- Takes 470 W from a 15 kW inverter and gives it to the outside air, with no more than 50 K of rise over the air.
- The inverter sits in a sealed cabinet. Its cold plate, 148 × 268 mm with the long side upright, stands 1 mm proud of the cabinet's outer wall.
- The cold plate has four M5 threads, 67 mm to each side of its middle and 127 mm above and below.
- Two blowers beneath drive air upward. A flat lid closes the front of the air channels and stands on 8 mm hexagon spacers in the same four threads.
- Room: a shelf's edge lies 41 mm in front of the wall. Lid and screw heads take 5 mm of that.
- Air carries dust and mist, so the channels must be easy to clean.
- 400 a year.

Straight channels suit the upward air and a brush, and a straight section can be extruded. I use 6063, saw it to 300 mm and mill the base flat, since heat must cross the whole joint with only a film of paste. Anodising protects it from the mist.

The section is 180 mm wide and 30 mm deep, which stays inside the 35 mm that the shelf leaves. A 6 mm base carries 21 fins, 24 mm high, at 7 mm pitch. They taper from 3 to 2 mm, so the gaps open outward and dirt comes out.

Fin area is 21 × 2 × 0.024 × 0.3 = 0.30 m². To shed 470 W at 50 K the air must take about 31 W/m²K, which is a matter for forced flow and is still to be tested.

At 67 mm to each side, two fins are left out. These lanes give the spacers room to be turned, and each has two 5.5 mm holes.

CAD program (FreeCAD, mm):

```python
"""Heat sink."""

import FreeCAD as App
import Part
from FreeCAD import Vector

CLEAR = {3: 3.4, 4: 4.5, 5: 5.5, 6: 6.6, 8: 9, 10: 11, 12: 13.5, 16: 17.5}


def corners(x, y, centre=(0, 0)):
    return [(centre[0] + i * x, centre[1] + j * y) for i, j in ((1, 1), (-1, 1), (-1, -1), (1, -1))]


UNITS = {  # middle across and up, width, height, depth
    "Disc inverter": (-120, 788, 180, 300, 150), "Drum inverter": (40, 866, 108, 128, 130), "Power supply": (165, 866, 86, 125, 130),
    "Mains filter": (110, 650, 60, 220, 125), "Contactor": (35, 720, 55, 110, 115), "Safety relay": (-12, 720, 23, 100, 110), "Breaker": (152, 728, 18, 85, 70),
    "Drum breaker": (183, 728, 36, 85, 70), "Wheel driver": (10, 590, 36, 100, 90),
    "Mains breaker": (-72, -30, 54, 85, 70)}  # the last lies on its side, on the door
INVERTERS = ("Disc inverter", "Drum inverter")
FIN_PITCH = 7
SINK_BASE = 6
SINK_H = 30


def side_holes(shape, at, d, depth):
    """Holes square to the XZ plane, depth to each side of it."""
    return shape.cut([Part.makeCylinder(d / 2, 2 * depth, Vector(x, -depth, z), Vector(0, 1, 0)) for x, z in at])


def sink_bolts(name, x=0, z=0):
    """The threads in an inverter's cold plate."""
    return corners(*(half - 7 for half in cold_plate(name)), (x, z))


def cold_plate(name):
    """Half the width and height of the plate that an inverter puts through the wall."""
    return UNITS[name][2] / 2 - 16, UNITS[name][3] / 2 - 16


def sink_outline(name, stock=0):
    """Two lanes between the fins leave room for the screws."""
    half, lane = UNITS[name][2] / 2, sink_bolts(name)[0][0]
    most = int((half - 2) // FIN_PITCH)
    places = [x for x in range(-most * FIN_PITCH, most * FIN_PITCH + 1, FIN_PITCH) if abs(abs(x) - lane) > FIN_PITCH]
    fins = [(x + u, v) for x in places for u, v in ((-1.5, SINK_BASE), (-1, SINK_H), (1, SINK_H), (1.5, SINK_BASE))]
    return [(half, -stock), (-half, -stock), (-half, SINK_BASE), *fins, (half, SINK_BASE)]


name = INVERTERS[0]
height = UNITS[name][3]

points = [Vector(x, y, -height / 2) for x, y in sink_outline(name)]
sink = Part.Face(Part.makePolygon(points + points[:1])).extrude(Vector(0, 0, height))
sink = side_holes(sink, sink_bolts(name), CLEAR[5], SINK_BASE + 1)

result = sink
Part.show(result)
```
